Design the frame on top of a robot mower that surrounds two lids and a stop button. x is forward of the rear axle, z above ground.

- Shell: a recess 2.4 mm deep, from x = -106.4 to 324.4 mm, up to 210 mm wide. Its surface is level at z = 229 mm and falls to 182 mm at the nose. Behind x = 262 mm the recess is open but for a ledge that reaches 4.5 mm under this part, but only 2.8 mm behind the button; ahead of that, it has a 15 mm hole at the rain pins and a 7.4 mm hole at the front screw.
- Screws of 2.9 mm come from below at x, y, z = (-89, ±68, 216), (68, ±82, 216), (235, ±20, 205) and (311, 0, 176.5).
- Lids: x = -74 to 60.5 mm, 191 mm wide, and x = 72 to 194.5 mm, 182 mm wide. They hinge in front, and need gaps of 2.6 and 3.9 mm there.
- A finger must get under the second lid's rear edge, at a notch of 16 mm radius about x = 64.5 mm, y = 0.
- Button: 40 x 73 mm, x = -101 to -61 mm at its top, z = 252 mm; each side widens downward by 1°. It rocks by 7° about a pin at x = -42, z = 227 mm, so that its rear sinks, and a spring holds it up against this part with 6 N.
- Two 3 mm steel pins at x = 296 mm, 6.4 mm apart, sense rain.
- Sun, rain.
- 60,000 a year.

Most of this part is openings, so what remains must be held near them. Seven bosses take the screws from below; one pair stands near the ends of the bridge between the lids, which is only 8 mm wide.

ASA keeps its colour in the sun and insulates the rain pins. The moulded wall is 2.2 mm, so the panel lies flush in its recess, with 0.2 mm to spare beneath and a 0.4 mm gap round it.

The lids have 1 mm gaps, wider at their hinges. Under the second lid's rear edge the bridge runs into a finger dish, which would hold rain, so it has a 3 mm drain.

The button stands in a plinth that rises 6 mm above the deck. Its opening leaves more than 1 mm round the button at rest. When the button rocks by 7°, its rear edge moves back by 1.3 mm; with the same gap there as at the sides, only 0.06 mm would be left, less than mouldings vary, so a stop button could rub or stick before it is home. The opening's rear edge therefore lies 0.5 mm further back, which leaves 0.56 mm; the plinth's wall behind it keeps 1.8 mm below its chamfer. The plinth's underside is the button's upper stop.

The pins press into 2.92 mm holes, in a small level seat that stands proud of the sloping nose, by 0.4 mm at its rear and 2.4 mm in front. A seat sunk into the nose, 3 mm lower, would have a front edge 0.6 mm above its floor, so a puddle would join the pins when the rain is over, and the wall at its rear corners would be less than 0.1 mm thick. The seat is therefore at z = 193.5 mm and the underside of its boss at 189 mm, and water runs off it but for what clings. A drop can still join the pins' heads, which are 2.2 mm apart, until it dries; a wetted panel must show how long that takes.

The model, in CadQuery:

```python
"""Top panel."""

import math
import cadquery as cq

SIDES = (1, -1)
WALL = 2.4
DRAFT = 1
MOULDED_PRESS = 0.08
FAR = 450
SMALL = (2.3, 3.3, 6.4)
DECK_Z = 229
DECK = [(20, 229), (82, 228), (151, 222.5), (212, 213), (270, 200), (317, 185), (353, 172), (400, 152)]
PANEL = [(-106, 0), (-106, 89), (-16, 89), (4, 94), (24, 103), (42, 104.8), (90, 101), (154, 89.5), (197, 76), (236, 60), (271, 42), (296, 33), (323.5, 25), (324, 0)]
PANEL_CORNERS = {1: 17, 2: 0, 12: 6}
PANEL_WALL = 2.2
HUMP = [(-90, 80, 65, 242.5, 1.5), (-12, 81, 65, 242.3, 2), (10, 87, 64.5, 242.2, 2), (32, 96, 64, 242, 2.2), (60, 96, 63.5, 241.3, 2.4), (100, 92, 61.5, 239, 2.6),
        (140, 85, 59.5, 235.3, 2.8), (192, 70.5, 54, 228.3, 3), (236, 52, 44, 216.5, 2.2), (274, 31, 29, 200.2, 0.8), (292, 22, 20, 190, 0.5)]
KEYPAD_LID = [(-55.5, 0), (-55.5, 46.5), (-74, 46.5), (-74, 79.5), (-12, 80.5), (10, 87), (28, 95), (42, 95.5), (60, 64), (60.5, 0)]
KEYPAD_LID_CORNERS = {1: 1, 2: 1, 3: 13, 4: 0, 7: 7, 8: 3}
HEIGHT_LID = [(72, 0), (72, 63), (99, 91), (145, 83.5), (187, 71.5), (192, 53), (194.5, 0)]
HEIGHT_LID_CORNERS = {1: 3, 2: 4, 4: 5, 5: 8}
LID_GAP, FINGER = 1, (64.5, 16)
FINGER_DISH = (15, 232, 234)  # radius, floor and rim
PLINTH_X, PLINTH_HALF, PLINTH_Z = (-105, -56.3), 45, 235
BUTTON_X = (-101, -61)
BUTTON_HALF = 36.5
RAIN_X, RAIN_Y, RAIN_D = 296, 3.2, 3
TIP_SCREW_X, TIP_Z = 311, 176.5
BUTTON_HINGE = (-42, 227, 23)
HEIGHT_EDGE, KEYPAD_EDGE = (193.5, 3.9, 9.5), (60.6, 2.6, 10.5)
TRAY_Z = 203
PANEL_SCREWS = [(-89, 68, 216), (68, 82, 216), (235, 20, TRAY_Z + WALL)]


def slope(degrees):
    return math.tan(math.radians(degrees))


def both(points):
    """Each place on the left, and its twin on the right."""
    return [(p[0], side * p[1], *p[2:]) for p in points for side in SIDES]


def along(table, x):
    """The columns of a table at x, on a smooth curve through its rows."""
    k = min(max(sum(row[0] <= x for row in table) - 1, 0), len(table) - 2)
    before, a, b, after = table[max(k - 1, 0)], table[k], table[k + 1], table[min(k + 2, len(table) - 1)]
    h = b[0] - a[0]
    t = (x - a[0]) / h
    values = [(1 + 2 * t) * (1 - t) ** 2 * a[i] + t * t * (3 - 2 * t) * b[i] + h * t * (1 - t) ** 2 * (b[i] - before[i]) / (b[0] - before[0])
              + h * t * t * (t - 1) * (after[i] - a[i]) / (after[0] - a[0]) for i in range(1, len(a))]
    return values if len(values) > 1 else values[0]


def deck(x):
    return DECK_Z if x <= DECK[0][0] else along(DECK, x)


def loop(half):
    """A whole ring from its left half."""
    return [cq.Vector(x, y, 0) for x, y in half] + [cq.Vector(x, -y, 0) for x, y in half[-2:0:-1]]


def runs(points, corners):
    """Splines through a ring's points, from corner to corner."""
    n = len(points)
    stops = sorted({*corners, *(-k % n for k in corners)})
    edges = []
    for a, b in zip(stops, stops[1:] + [stops[0] + n]):
        through = [points[k % n] for k in range(a, b + 1)]
        steps = [0]
        for p, q in zip(through, through[1:]):
            steps.append(steps[-1] + (q - p).Length)
        edges.append(cq.Edge.makeLine(*through) if b - a == 1 else cq.Edge.makeSpline(through, parameters=steps))
    return cq.Wire.assembleEdges(edges)


def inset(points, by):
    """A level ring, moved inward."""
    moved = []
    for k, p in enumerate(points):
        a, b = [cq.Vector(d.y, -d.x, 0).normalized() for d in (p - points[k - 1], points[(k + 1) % len(points)] - p)]
        moved.append(p + (a + b) * (by / (1 + a.dot(b))))
    return moved


def prism(half, corners, z0=0, z1=300, inside=0):
    """A symmetric outline, drawn up: smooth between its corners, which have the radii given."""
    points = inset(loop(half), inside)
    body = cq.Workplane("XY").add(runs(points, corners)).toPending().extrude(z1 - z0).translate((0, 0, z0))
    for k, radius in corners.items():
        if radius:
            x, y = points[k].x, abs(points[k].y)
            body = (
                body.edges("|Z")
                .filter(lambda e: math.hypot(e.Center().x - x, abs(e.Center().y) - y) < 0.01)
                .fillet(radius)
            )
    return body


def cone(x, y, z0, z1, d, draft=DRAFT):
    """A round boss or hole that is d across at z1 and widens toward z0."""
    height = abs(z1 - z0)
    return cq.Workplane(obj=cq.Solid.makeCone(d / 2 + height * slope(draft), d / 2, height,
                                              cq.Vector(x, y, z0), cq.Vector(0, 0, 1 if z1 > z0 else -1)))


def pilot(x, y, mouth, end, size):
    """The cored hole of a thread-forming screw; it narrows from its mouth."""
    return cone(x, y, mouth, end, size[0] + 0.12 - 2 * abs(end - mouth) * slope(0.6), 0.6)


def pad(xs, ys, z0, z1, r=0, draft=DRAFT):
    """A block with round corners that spans xs and ys at z1 and widens toward z0."""
    (x0, x1), (y0, y1) = xs, ys
    wires = []
    for z, grow in ((z0, abs(z1 - z0) * slope(draft)), (z1, 0)):
        wire = cq.Wire.makePolygon(
            [
                cq.Vector(x0 - grow, y0 - grow, z),
                cq.Vector(x1 + grow, y0 - grow, z),
                cq.Vector(x1 + grow, y1 + grow, z),
                cq.Vector(x0 - grow, y1 + grow, z),
            ],
            close=True,
        )
        wires.append(wire.fillet2D(r + grow, wire.Vertices()) if r else wire)
    return cq.Workplane(obj=cq.Solid.makeLoft(wires, True))


def under_deck(depth=0):
    curve = [(x, z - depth) for x, z in DECK]
    return (
        cq.Workplane("XZ")
        .moveTo(*curve[0])
        .spline(curve[1:], tangents=[(1, 0), (1, -0.45)], includeCurrent=True)
        .lineTo(curve[-1][0], 0)
        .lineTo(-200, 0)
        .lineTo(-200, DECK_Z - depth)
        .close()
        .extrude(FAR, both=True)
    )


def hump(start, wall=0):
    """The raised middle of the top, from start forward."""
    sections = []
    for k in range(25):
        x = HUMP[0][0] + k * (HUMP[-1][0] - HUMP[0][0]) / 24
        base, half, z, crown = along(HUMP, x)
        fall = cq.Vector(base - half + 1, -max(z - deck(x), 0) - 1, 0).normalized()
        edge = cq.Vector(half + wall * fall.y / (1 + fall.x), z - wall, 0)
        foot = edge + fall * ((max(z - deck(x), 0) + 9) / -fall.y)
        sections.append(
            cq.Workplane("YZ", origin=(x, 0, 0))
            .moveTo(-edge.x, edge.y)
            .threePointArc((0, edge.y + crown), (edge.x, edge.y))
            .lineTo(foot.x, foot.y)
            .lineTo(-foot.x, foot.y)
            .close()
            .val()
        )
    front = cq.Workplane("XY", origin=(start, 0, 100)).box(FAR - start, 2 * FAR, 200, centered=(False, True, False))
    return cq.Workplane(obj=cq.Solid.makeLoft(sections)).intersect(front)


def lid_opening(half, corners, edge):
    """A lid's outline with its gap all round, and the wider gap at its hinge."""
    wider = [(x + (edge[1] - LID_GAP) * (k >= len(half) - 2), y) for k, (x, y) in enumerate(half)]
    return prism(wider, {k: r and r + 0.5 for k, r in corners.items()}, 190, inside=-LID_GAP)


def button_plan(grow):
    return (BUTTON_X[0] - grow, BUTTON_X[1] + grow), (-BUTTON_HALF - grow, BUTTON_HALF + grow)


def finger_dish(less, z0, z1):
    """Under the notch in the height lid, from the panel's bridge forward."""
    return cone(FINGER[0], 0, z0, z1, 2 * (FINGER_DISH[0] - less), 5).intersect(pad((FINGER[0] + 4 + less, FAR), (-FAR, FAR), z0, z1))


def top_panel_outside():
    outside = (
        under_deck()
        .union(hump(36))
        .intersect(prism(PANEL, PANEL_CORNERS, 150))
        .cut(lid_opening(KEYPAD_LID, KEYPAD_LID_CORNERS, KEYPAD_EDGE))
        .cut(lid_opening(HEIGHT_LID, HEIGHT_LID_CORNERS, HEIGHT_EDGE))
    )
    # The finger's dish drains through a hole
    outside = (
        outside.union(finger_dish(-2, FINGER_DISH[2], FINGER_DISH[1] - 2 * PANEL_WALL))
        .cut(finger_dish(PANEL_WALL, 250, FINGER_DISH[1]))
        .cut(cone(FINGER[0] + 9, 0, FINGER_DISH[1] + 1, FINGER_DISH[1] - 3, 3))
    )
    plinth = pad(PLINTH_X, (-PLINTH_HALF, PLINTH_HALF), DECK_Z - 3, PLINTH_Z, 2.5)
    outside = outside.union(plinth.faces(">Z").edges().chamfer(0.6))
    # The button's rear edge moves back as it sinks, so the opening reaches further there
    (x0, x1), ys = button_plan(1.5)
    outside = outside.cut(pad((x0 - 0.5, x1), ys, PLINTH_Z + 1, 220, 7.5, 0.6))
    # The rain pins' seat stands proud of the nose, so that no puddle joins them
    seat = pad((RAIN_X - 3, RAIN_X + 3), (-7, 7), round(deck(RAIN_X)) - 3, round(deck(RAIN_X)) + 1.5, 2.9, 10)
    pins = (
        cq.Workplane("XY", origin=(0, 0, 175))
        .pushPoints([(RAIN_X, RAIN_Y), (RAIN_X, -RAIN_Y)])
        .circle((RAIN_D - MOULDED_PRESS) / 2)
        .extrude(25)
    )
    return outside.union(seat).cut(pins)


def top_panel_inside():
    inside = (
        under_deck(PANEL_WALL)
        .union(hump(35, PANEL_WALL))
        .cut(finger_dish(0, 250, FINGER_DISH[1] - PANEL_WALL))
        .union(pad((PLINTH_X[0] + 4, PLINTH_X[1] - 4.5), (PANEL_WALL - PLINTH_HALF, PLINTH_HALF - PANEL_WALL), 220, PLINTH_Z - PANEL_WALL, 1))
    )
    for y in (BUTTON_HINGE[2], -BUTTON_HINGE[2]):
        inside = inside.union(pad((-65, -55), (y - 7, y + 7), 220, PLINTH_Z - PANEL_WALL))
    for x, y, z in both(PANEL_SCREWS) + [(TIP_SCREW_X, 0, TIP_Z)]:
        inside = inside.cut(cone(x, y, z + 20, z, SMALL[2] - 0.4, 0.6).cut(pilot(x, y, z - 0.5, z + 21, SMALL)))
    return inside.cut(pad((RAIN_X - 3.6, RAIN_X + 3.6), (-RAIN_Y - 3.6, RAIN_Y + 3.6), 200, round(deck(RAIN_X)) - 3, 3.5))


result = top_panel_outside().cut(top_panel_inside())
```
